- Job: on a small two-stroke engine, carry the ignition magnet, blow the cooling air and drive two clutch shoes.
- Datum: crankshaft axis; distances run forward from the crankshaft's middle.
- Shaft: 1:5 taper, 15 mm across at 44 and 12 mm at 59. Key 3 mm wide, its top 7.6 mm from the axis. An M8 flange nut seats at 60.
- Magnet (bought): 40 degree arc, radius 44 to 50, from 55 to 63, with feet at its inner edge. Its centre is 25 degrees from the key, counterclockwise seen from the front, which is also the way the shaft turns.
- Coil poles: radius 50.3.
- Crankcase plate: face at 38. Fan cover: inside radius 55. Air arrives from the front and leaves at the rim.
- Clutch: two shoulder bolts, M6 with 11 mm of thread, 27 mm either side of the axis at right angles to the key, seated at 78. The drum's rim is at 76, radius 39 to 40.5.
- Load: 6 N m at clutch slip; 6,500 rpm.
- 60,000 a year.

One casting can do all three jobs, so this is A380 die cast round the magnet, then turned, broached and tapped.

The rim is 100 mm across, which leaves 0.3 mm to the coil. Air comes from the front but the free space is behind, so two arc-shaped windows in the 4 mm web feed twelve vanes on the rear face. The vanes end at 41, 3 mm clear of the crankcase.

Two bosses rise to 78 for the shoe bolts, with ribs to the rim. At slip each bolt takes 6 / 2 / 0.027 = 111 N from the torque. The threads are 13 mm deep for 11 mm bolts.

The steel magnet is heavier than the aluminium it displaces. Two pockets lighten the rim beside it, and a rib on the far side balances the rest. That rib stops at 73, 3 mm short of the drum.

The keyway clears the key's top by 0.3 mm, so the taper seats fully.

The model, in FreeCAD:

```python
"""Flywheel."""

from math import asin, cos, degrees, radians, sin, tan

import FreeCAD as App
import Part
from FreeCAD import Vector

PITCH = {5: 0.8, 6: 1, 8: 1.25}
DRAFT = 1
TIGHT = 0.005  # the crankshaft's journal is oversize by this on the radius, to grip its bearing; the taper starts from there
JOURNAL_R = 7.5 + TIGHT
TAPER = ((JOURNAL_R, 44), (JOURNAL_R - 1.5, 59))
KEY = (3, 10)
KEYWAY_TOP = 7.9
CASE_END = 38
FLYWHEEL_R, HUB_FROM, HUB_TO, RIM_FROM, RIM_TO, VANES = 50, 45, 60, 53, 65, 12
COIL_AT = 55
COIL_CORE = 8
ADVANCE = 25
SHOE_AT = 78
SHOE_PIVOT = 27
UP = Vector(0, 0, 1)


def polar(r, angle, about=(0, 0)):
    return about[0] + r * cos(radians(angle)), about[1] + r * sin(radians(angle))


def turn(*profile, seam=0):
    """Revolves (radius, height) points about the Z axis, starting at the seam's angle."""
    points = [Vector(*polar(r, seam), z) for r, z in profile]
    return Part.Face(Part.makePolygon(points + points[:1])).revolve(Vector(), UP, 360)


def bosses(places, d, start, end, draft):
    """Round bosses, d across at start, narrowing by the draft toward end."""
    length = abs(end - start)
    tip = d / 2 - length * tan(radians(draft))
    up = Vector(0, 0, 1 if end > start else -1)
    return [Part.makeCone(d / 2, tip, length, Vector(x, y, start), up) for x, y in places]


def tapped(part, places, d, depth, z):
    """Blind threads below z, drilled three pitches deeper, ending in the drill's point."""
    drill = d - PITCH[d]
    bottom = depth + 3 * PITCH[d]
    tool = turn((0, -bottom - 0.3 * drill), (drill / 2, -bottom), (drill / 2, -depth), (d / 2, -depth),
                (d / 2, 1), (0, 1))
    for x, y in places:
        part = part.cut(tool.translated(Vector(x, y, z)))
    return part


def sector(z, inner, outer, start, end, inset=0):
    """The outline of a part of a ring, between two angles, with its sides moved in by the inset."""
    inner, outer = inner + inset, outer - inset
    middle = (start + end) / 2
    at_inner, at_outer = degrees(asin(inset / inner)), degrees(asin(inset / outer))
    a, b, c = [Vector(*polar(outer, angle), z) for angle in (start + at_outer, middle, end - at_outer)]
    d, e, f = [Vector(*polar(inner, angle), z) for angle in (end - at_inner, middle, start + at_inner)]
    return Part.Wire([
        Part.Arc(a, b, c).toShape(),
        Part.LineSegment(c, d).toShape(),
        Part.Arc(d, e, f).toShape(),
        Part.LineSegment(f, a).toShape(),
    ])


def drafted_sector(inner, outer, start, end, z, height, draft):
    """A part of a ring from z, narrowing by the draft over its height."""
    inset = abs(height) * tan(radians(draft))
    base = sector(z, inner, outer, start, end)
    return Part.makeLoft([base, sector(z + height, inner, outer, start, end, inset)], True, True)


def arc_slot(z, r, start, size, width):
    """The outline of a slot with round ends, bent about the centre."""
    end, middle = start + size, start + size / 2
    inner, outer = r - width / 2, r + width / 2
    points = [Vector(*point, z) for point in (
        polar(outer, start),
        polar(outer, middle),
        polar(outer, end),
        polar(width / 2, end + 90, polar(r, end)),
        polar(inner, end),
        polar(inner, middle),
        polar(inner, start),
        polar(width / 2, start - 90, polar(r, start)),
    )]
    return Part.Wire([Part.Arc(points[i], points[i + 1], points[(i + 2) % 8]).toShape() for i in (0, 2, 4, 6)])


def straight_slot(z, length, width):
    """The outline of a slot with round ends, along the X axis."""
    r = width / 2
    x = length / 2 - r
    a, b, c, d = Vector(-x, r, z), Vector(x, r, z), Vector(x, -r, z), Vector(-x, -r, z)
    return Part.Wire([
        Part.LineSegment(a, b).toShape(),
        Part.Arc(b, Vector(x + r, 0, z), c).toShape(),
        Part.LineSegment(c, d).toShape(),
        Part.Arc(d, Vector(-x - r, 0, z), a).toShape(),
    ])


def make_magnet(radius=FLYWHEEL_R):
    core = Part.Face(sector(COIL_AT, 44, radius, 70 + ADVANCE, 110 + ADVANCE)).extrude(UP * COIL_CORE)
    # feet that key it in the rim
    feet = Part.Face(sector(COIL_AT, 44, 46.5, 64 + ADVANCE, 116 + ADVANCE)).extrude(UP * COIL_CORE)
    return core.fuse(feet).removeSplitter()


SHOE_PIVOTS = [(SHOE_PIVOT, 0), (-SHOE_PIVOT, 0)]
FLYWHEEL_BORE = [(TAPER[0][0] - (z - TAPER[0][1]) / 10, z) for z in (HUB_FROM, HUB_TO)]


def flywheel_casting():
    part = turn((6.9, HUB_FROM), (13, HUB_FROM), (13.5, RIM_FROM), (50.6, RIM_FROM), (50.4, RIM_TO), (41.5, RIM_TO),
                (41, 57), (13, 57), (12.5, HUB_TO), (5.4, HUB_TO), seam=180)
    corners = [edge for edge in part.Edges if edge.CenterOfMass.distanceToPoint(Vector(0, 0, 57)) < 0.1]
    part = part.makeFillet(1, corners)

    # lightened on the magnet's side, for balance
    for start in (15, 120):
        part = part.cut(drafted_sector(40, 46, start + ADVANCE, start + ADVANCE + 45, RIM_TO, -7, 2))

    # a rib opposite the magnet balances the rest
    part = part.fuse(drafted_sector(34.5, 39, 233 + ADVANCE, 307 + ADVANCE, 56, 17, 1.5))

    # the fan draws its air through these windows
    for start in (55, 235):
        window = arc_slot(RIM_FROM, 25.5, start, 70, 17)
        wider = arc_slot(RIM_FROM + 5, 25.5, start, 70, 17 + 2 * 5 * tan(radians(3)))
        part = part.cut(Part.makeLoft([window, wider], True, True))

    # ribs from the shoes' bosses to the rim
    top = 2 - 8 * tan(radians(3))
    for x in (39, -39):
        section = [Vector(x - 8, y, z) for y, z in ((-2, 56), (2, 56), (top, 64), (-top, 64), (-2, 56))]
        part = part.fuse(Part.Face(Part.makePolygon(section)).extrude(Vector(16, 0, 0)))

    narrowing = 2 * 12 * tan(radians(1.5))
    vane = Part.makeLoft([
        straight_slot(RIM_FROM, 22, 2.6),
        straight_slot(RIM_FROM - 12, 22 - narrowing, 2.6 - narrowing),
    ], True, True)
    vane = vane.rotated(Vector(), UP, -25).translated(Vector(39, 0, 0))
    part = part.fuse([vane.rotated(Vector(), UP, i * 360 / VANES) for i in range(VANES)])

    part = part.fuse(bosses(SHOE_PIVOTS, 14.5, 56, SHOE_AT + 0.5, DRAFT))
    return part.cut(bosses(SHOE_PIVOTS, 4.6, SHOE_AT + 0.5, 58, DRAFT))


part = flywheel_casting()
part = part.cut(make_magnet(FLYWHEEL_R + 2))
part = part.common(Part.makeCylinder(FLYWHEEL_R, SHOE_AT - CASE_END, Vector(0, 0, CASE_END)))
part = part.cut(turn((0, HUB_FROM), *FLYWHEEL_BORE, (0, HUB_TO), seam=90))
part = part.cut(Part.makeBox(KEY[0], KEYWAY_TOP, HUB_TO, Vector(-KEY[0] / 2, 0, 0)))
result = tapped(part, SHOE_PIVOTS, 6, 13, SHOE_AT).removeSplitter()
Part.show(result)
```
